- Holds a lift's servo motor above a steel platform and lets its belt be tightened.
- Datum: the motor's axis at its flange face; the shaft points forward from there.
- Motor: 60 mm square, 107 mm long behind the face, pilot 50 mm. Its flange is 7 mm thick, with four clearance holes for M5 on a 70 mm circle.
- The platform's top is 43.8 mm below the axis. It has four M6 threads, 41 mm to each side, 46 and 72 mm behind the face.
- A toothed belt runs 24 mm in front of the face to a shaft 79.7 mm away sideways, 10° below level. It pulls with 0.64 N m/19.1 mm = 34 N, and twice that at peak.
- The pulley's hub begins 6 mm in front of the face.
- The edge of a sheet-metal lead tray lies 60.5 mm from the axis on the belt shaft's side, 7 to 9 mm above the axis. The tray reaches from behind the motor's face to 1 mm in front of it.
- Belt adjustment: at least 5 mm each way.
- The M6 screws must be reachable with the motor in place.
- 400 a year, dry indoor use.

One fold makes this part: an upright for the motor's face and a foot that runs back under the motor. It is 5 mm S235, laser-cut and folded. The belt pulls along the upright's plane, where the sheet is stiffest. Five millimetres also just fits behind the pulley's hub.

The upright has a 50.3 mm hole for the pilot and four M5 threads, so the motor's screws go in from behind and nothing stands out towards the pulley. Its top corners are cut off at 30 mm.

The foot is 112 mm wide, which puts the M6 screws outside the motor's 60 mm body, where a key reaches them from above. Their heads would also clear the motor's underside by about 3 mm.

Four slots give 6 mm of travel each way. Bracket and motor slide together, so the pulleys stay in line while the belt is tightened.

The lead tray sets the size of the cut corners. Cut off at only 15 mm, they would leave the upright its full width at the tray's height, and towards the belt's shaft it would meet the tray after 60.5 - 56 = 4.5 mm, 0.5 mm short of the need. At 30 mm the cut begins 5 mm above the axis, so 7 mm above it the upright reaches only 54 mm to the side. That leaves 60.5 - 54 = 6.5 mm, and the upright passes the tray over the slots' full 6 mm.

CAD program (build123d, mm):

```python
"""Motor bracket. The origin lies on the platform, 43.8 mm below the motor's axis at its flange face; y points forward and z up."""

import math
from build123d import *

PLATFORM_Z = 128
PLATFORM_T = 8
PLATFORM_TOP = PLATFORM_Z + PLATFORM_T
SERVO_PILOT = 50
SERVO_CIRCLE = 70
SEAT_DEPTH = 1  # the seats of jacks, guides and bearings are faced in one setting after welding
LIFT_Z = PLATFORM_TOP - SEAT_DEPTH
WORM_Z = 31
SHAFT_Z = LIFT_Z + WORM_Z
BELT_PITCH = 5
BELT_TEETH = 60
BELT_ANGLE = 10
SHAFT_TEETH, MOTOR_TEETH = 32, 24
BELT_FREE = BELT_PITCH * (BELT_TEETH - (SHAFT_TEETH + MOTOR_TEETH) / 2)
BELT_SPAN = (BELT_FREE + math.sqrt(BELT_FREE ** 2 - 2 * (BELT_PITCH * (SHAFT_TEETH - MOTOR_TEETH) / math.pi) ** 2)) / 4
LIFT_MOTOR_Z = SHAFT_Z + BELT_SPAN * math.sin(math.radians(BELT_ANGLE))
MOUNT_T = 5
MOUNT_R = 5
MOUNT_W = 112
MOUNT_FOOT = 84
MOUNT_HEAD = 35
MOUNT_SLOT = 12
MOUNT_SCREWS = [(a * 41, y) for a in (-1, 1) for y in (-46, -72)]
CLEAR = {3: 3.4, 4: 4.5, 5: 5.5, 6: 6.6, 8: 9, 10: 11}


def ring_of(circle, count, start):
    return [(circle / 2 * math.cos(a := math.radians(start + 360 * k / count)), circle / 2 * math.sin(a)) for k in range(count)]


SERVO_SCREWS = ring_of(SERVO_CIRCLE, 4, 45)


def folded(points, t, r):
    """The section of a sheet folded at right angles, from the corners of its middle line."""
    with BuildSketch() as section:
        with BuildLine():
            FilletPolyline(*points, radius=r + t / 2)
        trace(line_width=t)
    return section.sketch


rise = LIFT_MOTOR_Z - PLATFORM_TOP
with BuildPart() as bracket:
    extrude(Plane.YZ * folded([(-MOUNT_FOOT, MOUNT_T / 2), (MOUNT_T / 2, MOUNT_T / 2), (MOUNT_T / 2, rise + MOUNT_HEAD)], MOUNT_T, MOUNT_R), MOUNT_W / 2, both=True)
    chamfer(bracket.edges().filter_by(Axis.Y).group_by(Axis.Z)[-1], 30)  # passes the lead tray over the slots' full travel
    with BuildSketch(Plane.XZ):
        with Locations((0, rise)):
            Circle(SERVO_PILOT / 2 + 0.15)
            with Locations(*SERVO_SCREWS):
                Circle(5 / 2)
    extrude(amount=-MOUNT_T, mode=Mode.SUBTRACT)
    with BuildSketch():  # slots to tighten the belt
        with Locations(*MOUNT_SCREWS):
            SlotCenterToCenter(MOUNT_SLOT, CLEAR[6])
    extrude(amount=MOUNT_T, mode=Mode.SUBTRACT)

result = bracket.part
```
